Each of a radiator valve's two measuring ports needs a lasting closure, taken out only when flow is measured. Depths are from the face on which the closure bears.
- Port: recess 12.4 mm across and 1.3 mm high above that face. Below it, a lead-in from 10.3 mm, a 9.6 mm seal bore to 1.8 mm, then M9 × 0.75 from 2.1 to 6.3 mm.
- An 8 × 1 mm O-ring seals in the bore.
- Another part lies 6.0 mm down and must not be touched.
- Nothing may stand out of the recess.
- 4 mm hexagon key.
- 10 bar on the seal bore, 72 N; heating water to 120 °C.
- 200,000 a year, two per valve.

As the lasting seal, it should have no path through it, so I make a solid plug: turned from brass bar, broached, then nickel-plated.

The head is 11.7 mm across and 1.2 mm thick, which leaves it 0.1 mm below the rim. It bears metal to metal, so tightening does not crush the ring. The O-ring sits just beneath, in a groove 8 mm across at its floor. In the 9.6 mm bore that leaves 0.8 mm for a 1 mm cord, a 20% squeeze.

The plug reaches 5.2 mm down, 0.8 mm short of the part below. About 3.5 full turns engage, ample for 72 N.

The socket is 4.06 mm across flats and 3 mm deep. A 4.1 mm pilot hole goes 0.5 mm deeper for the broach's chips, and about 2 mm of solid metal remains under its point.

The model, in CadQuery:

```python
"""Port screw."""

from math import cos, radians, tan
import cadquery as cq

FINE = (9, 0.75, 8.2)  # thread: major diameter, pitch, core hole
EDGE = 0.3  # small chamfers
POINT = tan(radians(20))
PLUG_RING = (8, 1)
SMALL_GROOVE = 1.5
GROOVE_WALL = 0.3
PLUG_SEAL_D, PLUG_L = 9.6, 5.2  # the port's seal bore; the plug's length under its head
SCREW_D = 11.7
SOCKET_AF = 4.06
SOCKET_DEPTH = 3
SCREW_HEAD, SOCKET_BORE = 1.2, 4.1
PLUG_GROOVE = -GROOVE_WALL - SMALL_GROOVE
PLUG = [(FINE[0] / 2 - 0.5, -PLUG_L), (FINE[0] / 2, 0.5 - PLUG_L), (FINE[0] / 2, -GROOVE_WALL), (PLUG_SEAL_D / 2 - 0.05, -GROOVE_WALL), (PLUG_SEAL_D / 2 - 0.05, 0)]
SCREW = [*PLUG, (SCREW_D / 2, 0), (SCREW_D / 2, SCREW_HEAD - EDGE), (SCREW_D / 2 - EDGE, SCREW_HEAD)]


def drill_end(d, z, way=-1, point=POINT):
    """The bottom of a drilled hole whose full diameter ends at z."""
    return [(d / 2, z), (0, z + way * d / 2 * point)]


socket = [(SOCKET_BORE / 2 + EDGE, 0), (SOCKET_BORE / 2, -EDGE), *drill_end(SOCKET_BORE, -SOCKET_DEPTH - 0.5)]

groove = (
    cq.Workplane("XZ")
    .moveTo(PLUG_RING[0] / 2, PLUG_GROOVE)
    .rect((FINE[0] - PLUG_RING[0]) / 2, SMALL_GROOVE, centered=False)
    .revolve(360, (0, 0), (0, 1))
)
bore = (
    cq.Workplane("XZ", origin=(0, 0, SCREW_HEAD))
    .polyline([(0, 0), *socket])
    .close()
    .revolve(360, (0, 0), (0, 1))
)
hexagon = (
    cq.Workplane("XY", origin=(0, 0, SCREW_HEAD))
    .polygon(6, SOCKET_AF / cos(radians(30)))
    .extrude(-SOCKET_DEPTH)
)

screw = (
    cq.Workplane("XZ")
    .polyline([(0, -PLUG_L), *SCREW, (0, SCREW_HEAD)])
    .close()
    .revolve(360, (0, 0), (0, 1))
    .cut(groove)
    .cut(bore)
    .cut(hexagon)
)

result = screw
```
